Three copper links carry the 400 V supply across the tops of two contactors. This part holds them as one piece and insulates them. x runs from the first contactor's middle pole, y up from the contactors' centre line, z forward from the rear link's middle plane.

- Poles at x = −11.3, 0 and 11.3, and 45 mm further on. Their links lie at z = 8, 4 and 0, 1.5 mm thick, between y = 43.4 and 46.8; prongs point down into the terminals.
- Contactors end at y = 42.5.
- Between phases: 5.5 mm of air or solid insulation.
- Supply cables to 10 mm² enter the first contactor's terminals from above, centred at z = −5.8. Unused entries stay covered.
- Control wires 2.6 mm thick reach terminals at x = 21.7, z = 11 and z = −9.6.
- Main screws stay reachable from the front.
- 20,000 a year.

The links lie 2.5 mm apart, less than half the air gap that 400 V needs here, so the space between them has to be solid. A snapped two-part case would leave seams; I mould the plastic round the links instead. Glass-filled, flame-retardant nylon is stiff enough to hold three prongs a side in line.

The body is a slab 5 mm thick, from y = 42.6 to 47.6, with about 0.8 mm of plastic above and below the links' spines. It stays above the contactors, clear of the screws.

Behind the links are six cable entries, 8.4 x 7.7 mm. Each is shut by a 1.2 mm plate in a frame of 0.4 mm skin, made to break out. Only three are needed, those of the first contactor; the other three are the same. In front, six pockets leave a 1.5 mm wall where the slab would otherwise be thick and sink. A window 8.4 x 5 mm passes the front control wire, and a notch 10 mm wide in the rear edge the other. The top is flat, without ribs: one 4 mm high would thicken the 1.5 mm wall over a pocket to 5.5 mm, which would sink, and an entry that it crossed couldn't break out. Nothing here needs ribs.

The model, in CadQuery:

```python
"""Supply bridge. Moulded over three links. The window passes the coil wire, and the knock-outs the installer's cables.
Here z counts from the contactors' mounting panel: the rear link's middle plane lies at z = 76.75."""

from math import radians, tan
import cadquery as cq

DRAFT = 0.5
PITCH = 45
LEFT = -17.95
POLE_PITCH = 11.3
PAD_TOP = 76
SLAB_Y = (42.6, 47.6)
SLAB_Z = (66, 96.8)
LINK_T, LINK_STEP, PRONG_W = 1.5, 4, 5
CABLE_Z, POCKET_Z = (SLAB_Z[0] + 1.3, PAD_TOP - 1), (86.5, SLAB_Z[1] - 2)
PRONG_Z = PAD_TOP + LINK_T / 2
SPINE_Z = [PRONG_Z + LINK_STEP * k for k in (2, 1, 0)]
POLES = [POLE_PITCH * i for i in (-1, 0, 1)]


def lean(length):
    return length * tan(radians(DRAFT))


def block(x0, x1, z0, z1, start, end):
    """Drafted block that has its full size at y = start, and narrows towards y = end."""
    return (
        cq.Workplane("XZ", origin=((x0 + x1) / 2, start, (z0 + z1) / 2))
        .rect(x1 - x0, z1 - z0)
        .extrude(start - end, taper=DRAFT)
    )


def side_prism(outline, x0, x1):
    """Straight prism from x0 to x1 on an outline of (y, z) points."""
    return cq.Workplane("YZ", origin=(x0, 0, 0)).polyline(outline).close().extrude(x1 - x0)


def make_link(pole):
    """Joins this pole of two neighbouring contactors; the three spines lie one behind the other."""
    x0, x1 = POLES[pole] - PRONG_W / 2, POLES[pole] + PITCH + PRONG_W / 2
    start, bottom, top = SLAB_Y[0] - 2, SLAB_Y[0] + 0.8, SLAB_Y[1] - 0.8
    plan = [
        (x0, start), (x0 + PRONG_W, start), (x0 + PRONG_W, bottom), (x1 - PRONG_W, bottom),
        (x1 - PRONG_W, start), (x1, start), (x1, top), (x0, top),
    ]
    return (
        cq.Workplane("XY", origin=(0, 0, SPINE_Z[pole] - LINK_T / 2))
        .polyline(plan).close()
        .extrude(LINK_T)
        .edges("|Z").edges("not <Y")
        .fillet(0.7)
    )


(low, high), (rear, front), middle = SLAB_Y, SLAB_Z, PITCH / 2

# Slab, with a notch that widens towards the top
spread = lean(high - low)
case = block(LEFT, PITCH - LEFT, rear, front, low, high)
case = case.cut(block(middle - 5 - spread, middle + 5 + spread, rear - 5, 71.5 + spread, high, low))

# Window, knock-outs and pockets
case = case.cut(block(middle - 4.2, middle + 4.2, POCKET_Z[0], 91.5, low, high))
for x in [place + pole for place in (0, PITCH) for pole in POLES]:
    case = case.cut(block(x - 4.2, x + 4.2, *CABLE_Z, low, high - 0.4))
    case = case.union(block(x - 3.4, x + 3.4, CABLE_Z[0] + 0.8, CABLE_Z[1] - 0.8, high, high - 1.2))
    case = case.cut(block(x - 4.2, x + 4.2, *POCKET_Z, low, high - 1.5))

case = case.cut(
    side_prism(
        [(0, rear), (low + lean(PRONG_Z - rear), rear), (low, PRONG_Z), (low + lean(front - PRONG_Z), front), (0, front)],
        -PITCH,
        2 * PITCH,
    )
)  # draft

for pole, spine in enumerate(SPINE_Z):
    relief = [(0, spine), (low + 0.1, spine), (low + 0.1 + lean(spine - rear), rear), (0, rear)]
    for x in (POLES[pole], POLES[pole] + PITCH):
        case = case.cut(side_prism(relief, x - 3, x + 3))
    case = case.cut(make_link(pole))

result = case
```
